- In a toy's spring motor, this one-way clutch lets the drum turn freely while a child pulls the cord, then makes it drive a gear as the cord runs back.
- Datum: the drum's axis and the shoulder at the foot of its flats.
- Drum end: 5 mm round with two flats 3.6 mm apart, from 0 to 2.2 mm.
- Gear: a recess from 0 to 2.4 mm deep with twelve ratchet teeth inside, 7 mm in radius at their roots and 0.45 mm deep. A cone at the mouth narrows from 7.4 to 6.45 mm radius.
- Torque: 18.7 N mm at most, in the driving direction.
- Each pull clicks it past about 86 teeth.
- Lightly greased, indoors. 200,000 a year.

It has to spring thousands of times and still push, so it is one moulding in PA6, which bends repeatedly without cracking.

A 6.8 mm hub sits on the drum's flats with 0.05 mm of play a side. Two arms, 0.8 mm thick and 2 mm wide, curl round it opposite each other, so their forces on the drum balance. Each pushes with 18.7 / (2 × 6.8) = 1.4 N. That force acts outside the arm's curve, so it straightens the arm and drives the tip deeper into its tooth.

The free tips reach 7.15 mm, 0.15 mm beyond the ratchet's roots, so they always touch. To click over a tooth a tip gives way by 0.6 mm. A straight arm of 8.5 mm would take 30 MPa, but this one curls: the radial push on its tip has a lever of only 4.6 mm at the root, and the square of the lever, summed along the arm, is 80 mm³. At the 3,000 MPa stiffness of dry PA6 that gives 3,000 × 0.4 × 4.6 × 0.6 / 80 = 41 MPa, about half of the 80 MPa or so at which it yields. Damp from the air lowers that yield, but it lowers the stiffness, and so the stress, still more.

The width leaves 0.4 mm in the recess. The gear's cone folds the arms in when it is pushed on.

The part in FreeCAD (millimetres):

```python
"""Pawl. Two springy arms: they push the drum gear while the cord runs in, and click over its teeth while it is pulled. The drum's axis is x, and the shoulder at the foot of its flats lies at x = 3."""

import math
import FreeCAD as App
import Part
from FreeCAD import Vector

PAWL_X, PAWL_W, PAWL_T, PAWL_ARC, PAWL_FLATS = 3, 2, 0.8, 100, 3.6
PAWL_ROOT_R, PAWL_MIDDLE_R, PAWL_PRELOAD = 5.3, 5, 0.15
RATCHET_R = 7

AXIS = Vector(1, 0, 0)


def polar(radius, degrees):
    a = math.radians(degrees)
    return Vector(PAWL_X, radius * math.cos(a), radius * math.sin(a))


def double_d(play):
    width, height = 2 * PAWL_FLATS, PAWL_FLATS + 2 * play
    key = Part.makeCylinder(PAWL_FLATS / 2 + 0.7 + play, PAWL_W, Vector(PAWL_X, 0, 0), AXIS)
    return key.common(Part.makeBox(PAWL_W, width, height, Vector(PAWL_X, -width / 2, -height / 2)))


stations = ((PAWL_ROOT_R, -5), (PAWL_MIDDLE_R, PAWL_ARC / 2), (RATCHET_R + PAWL_PRELOAD, PAWL_ARC))
outer = [polar(r, a) for r, a in stations]
inner = [polar(r - PAWL_T, a) for r, a in stations]
profile = Part.Wire([
    Part.Arc(*outer).toShape(),
    Part.LineSegment(outer[2], inner[2]).toShape(),
    Part.Arc(inner[2], inner[1], inner[0]).toShape(),
    Part.LineSegment(inner[0], outer[0]).toShape(),
])
arm = Part.Face(profile).extrude(AXIS * PAWL_W)

web_length = 2 * PAWL_ROOT_R - 0.8
web = Part.makeBox(PAWL_W, web_length, 1.4, Vector(PAWL_X, -web_length / 2, -0.7))
# Turned so that the seam of the hub lies inside the web
hub = Part.makeCylinder(PAWL_FLATS / 2 + 1.6, PAWL_W, Vector(PAWL_X, 0, 0), AXIS).rotated(Vector(0, 0, 0), AXIS, 90)

pawl = hub.multiFuse([web, arm, arm.rotated(Vector(0, 0, 0), AXIS, 180)]).removeSplitter()
pawl = pawl.cut(double_d(0.05))

# The rim of the double-D hole at the shoulder
rim = [
    e for e in pawl.Edges
    if e.BoundBox.XMax < PAWL_X + 0.01
    and all(math.hypot(v.Y, v.Z) < PAWL_FLATS / 2 + 1 for v in e.Vertexes)
]
pawl = pawl.makeChamfer(0.3, rim)

result = pawl
Part.show(result)
```
